Between the first and second gear stages of a conveyor drive, a short shaft carries 15.7 Nm (400 x 16/85 x 19/91) at 222 rpm from a keyed wheel to 19 teeth of its own. Taking the front bearing's front face as zero, two ball bearings of 15 mm bore and 11 mm width begin at 0 and 49 mm, the driven wheel (91 teeth, module 1, 19.5 degrees right-hand, shift -0.3) spans 14 to 30 mm at 58.35 mm between axes, and the driving wheel has a 16 mm bore, a hub from 32 to 49 mm, a 5 x 5 x 12 key and left-hand teeth of 17 degrees at 45.5 mm radius. It runs in an oil bath, its flanks cannot be ground, and 10,000 are made a year.

At 60 mm long, the shaft has no room to spare for circlips or spacers, so the pinion does their work. Its teeth run from 11 to 32 mm. The front end stops the front bearing, and the rear end stops the driving wheel's hub, which the rear bearing holds from behind.

Pinion and shaft are one piece of 16MnCr5, turned from bar, hobbed and case-hardened, with ground seats. The roots are 18.3 mm across, above the 15 and 16 mm seats, so the hob can run out at both ends.

The teeth are left-hand like those of the driving wheel. Their thrust of 1,560 x tan 19.5° = 550 N is then reduced by the wheel's 346 x tan 17° = 106 N.

The keyway is 3 mm deep and leaves 13 mm of the 16 mm seat. Taken as a 13 mm round, it sees 16 x 15,700 / (π x 13³) = 36 MPa in torsion. The wheel's seat is 16.01 mm, for a light shrink fit.

The model, in build123d:

```python
"""Fast pinion shaft."""

from math import acos, atan, cos, degrees, pi, radians, sin, tan
from build123d import *

def polar(r, angle):
    return r * cos(radians(angle)), r * sin(radians(angle))


def pitch_r(g):
    return g["module"] * g["teeth"] / 2 / cos(radians(g["helix"]))


def tip_r(g):
    return pitch_r(g) + g["module"] * (1 + g["shift"])


def twist(g):
    return degrees(tan(radians(g["helix"])) / pitch_r(g))


FAST_PINION = dict(module=1, teeth=19, helix=-19.5, shift=0.3, y=144, width=21)
PRESSURE_ANGLE, BACKLASH = 20, 0.06
SHAFT_CLIPS = {35: (33, 1.5, 1.6), 17: (16.2, 1, 1.1), 15: (14.3, 1, 1.1), 10: (9.6, 1, 1.1)}  # DIN 471 by shaft diameter: groove diameter, clip thickness, groove width
KEYS = {10: (8, 5, 3.3), 6: (6, 3.5, 2.8), 5: (5, 3, 2.3), 3: (3, 1.8, 1.4)}  # DIN 6885 by width: height, depth in shaft, in hub
FAST_SEAT = 133
FAST_SHAFT = dict(y=FAST_SEAT, steps=[(15, 144), (16.01, 181.5), (15, 193)], clips=[], keys=[(5, 12, 174, 16)])


def turned(profile, radius=0):
    """A body of revolution about z from corners (r, z) or (r, z, fillet); radius rounds all of them."""
    with BuildPart() as body:
        with BuildSketch(Plane.XZ) as section:
            Polygon(*[p[:2] for p in profile], align=None)
            for r, z, size, *_ in [(*p, radius) for p in profile]:
                if r and size:
                    fillet(section.vertices().sort_by_distance((r, z))[0], size)
        revolve(axis=Axis.Z)
    return body.part


def tube(inner, outer, length, z=0):
    return turned([(inner / 2, z), (outer / 2, z), (outer / 2, z + length), (inner / 2, z + length)])


def groove(table, d, face, side):
    """Diameter, front and width of the groove for a circlip on that side of a face."""
    floor, clip, width = table[d]
    return floor, face + (clip - width if side > 0 else -clip), width


def teeth(g):
    """Helical involute teeth from z = 0, where one of them points along x."""
    m, z, r = g["module"], g["teeth"], pitch_r(g)
    slope = tan(radians(PRESSURE_ANGLE))
    angle = atan(slope / cos(radians(g["helix"])))
    base, root = r * cos(angle), tip_r(g) - 2.25 * m
    half = (pi / 2 + 2 * g["shift"] * slope - BACKLASH / m) / z + tan(angle) - angle
    low = max(base, root + 0.3 * m)
    flank = [(q, degrees(half - tan(acos(base / q)) + acos(base / q))) for q in (low + (tip_r(g) - low) * k / 4 for k in range(5))]
    rising, falling = [polar(q, -a) for q, a in flank], [polar(q, a) for q, a in flank[::-1]]
    with BuildLine() as tooth:
        Spline(*rising)
        ThreePointArc(rising[-1], (tip_r(g), 0), falling[0])
        Spline(*falling)
        ThreePointArc(falling[-1], polar(root, 180 / z), polar(low, 360 / z - flank[0][1]))
    outline = Wire([edge.rotate(Axis.Z, 360 * k / z) for k in range(z) for edge in tooth.edges()])
    return Solid.extrude_linear_with_rotation(Face(outline), (0, 0, 0), (0, 0, g["width"]), twist(g) * g["width"])


def shaft_outline(s):
    """The steps as (r, z), chamfered; a very low step is a lead-in cone. Before grinding, "stock" lies on some diameters."""
    points, z, sizes, stock = [], 0, [0] + [d for d, _ in s["steps"]] + [0], s.get("stock", {})
    for before, after, (d, end) in zip(sizes, sizes[2:], s["steps"]):
        r, more, length = d / 2, stock.get(d, 0), end - s["y"]
        for other, at, way in ((before, z, 1), (after, length, -1)):
            edge = 0 if d - other < 3 or d == s.get("square") else 1 if d > 30 and d - other > 5 else 0.5
            if 0 < d - other < 1.2:
                points += [(other / 2 + stock.get(other, 0), at), (r + more, at + way * (1 + 2 * more))][::way]
            else:
                points += [(r - edge, at), (r + more, at + way * (edge + more))][::way] if edge else [(r + more, at)]
        z = length
    return list(dict.fromkeys(points))


def grooves(s):
    return [groove(SHAFT_CLIPS, d, y - s["y"], side) for d, y, side in s["clips"]]


def make_key(width, length):
    with BuildPart() as key:
        with BuildSketch(Plane.YZ):
            SlotOverall(length, width, rotation=90)
        extrude(amount=KEYS[width][0])
    return key.part


s = FAST_SHAFT
pinion = FAST_PINION

outline = shaft_outline(s)
with BuildPart() as part:
    add(turned([(0, 0), *outline, (0, outline[-1][1])]))
    for d, z, width in grooves(s):
        add(tube(d, d + 3, width, z), mode=Mode.SUBTRACT)
    for width, length, y, d in s["keys"]:
        add(Pos(d / 2 - KEYS[width][1], 0, y - s["y"]) * make_key(width, length), mode=Mode.SUBTRACT)
    if pinion:
        add(Pos(0, 0, pinion["y"] - s["y"]) * teeth(pinion))

result = part.part
```
